- A foot pedal runs along the side of a machine. This piece keeps a shoe from slipping off it.
- It lies on the pedal's flat steel shelf, 572 mm long and 92 mm wide. Along one long side the shelf bends up into a wall; the other three edges are free.
- Part of the shelf passes under a carriage with 43 mm of room above it.
- Load: a shoe pressing with up to 500 N anywhere, and scuffing toward the free edge.
- Wet shoes and disinfectant, indoors.
- 150 a year.

A shoe needs friction here, not cushioning, so a single layer is enough: fine-ribbed NBR sheet, 3 mm thick over the ribs, die-cut and glued to the shelf. Under the ball of a foot, about 50 cm², the ribs bear on half the area, so 500 N is only 0.2 MPa.

On a smooth sheet, a wet sole can slide on the film of water between them. So the ribs run along the sheet's length, across the way a shoe scuffs, and the water is pressed into the grooves between them. The grooves are 2 mm wide and 1 mm deep, every 4 mm; a stock sheet with much the same fine ribs will do. The 3 mm still leave 40 mm under the carriage.

The piece is 564 × 88 mm. It stays 4 mm inside each end of the shelf and 2 mm inside each long side. So its rim lies on flat steel, clear of the bend. The corners have a 4 mm radius, because a sharp corner is where a glued sheet starts to peel.

CAD program (CadQuery, mm):

```python
"""Tread."""

import cadquery as cq

KICK_X0 = 634
KICK_X1 = 1206
TREAD = 92
RIB_PITCH = 4
RIB_GROOVE = (2, 1)  # width, depth

length = KICK_X1 - KICK_X0 - 8
width = TREAD - 4
t = 3  # over the ribs
r = 4

piece = cq.Workplane("XY").box(length, width, t, centered=False).edges("|Z").fillet(r)

# Grooves along the whole length leave ribs across the way a shoe scuffs
piece = (
    piece.faces(">Z")
    .workplane(origin=(length / 2, width / 2, t))
    .rarray(1, RIB_PITCH, 1, width // RIB_PITCH - 1)
    .rect(KICK_X1 - KICK_X0, RIB_GROOVE[0])
    .cutBlind(-RIB_GROOVE[1])
)

result = piece
```
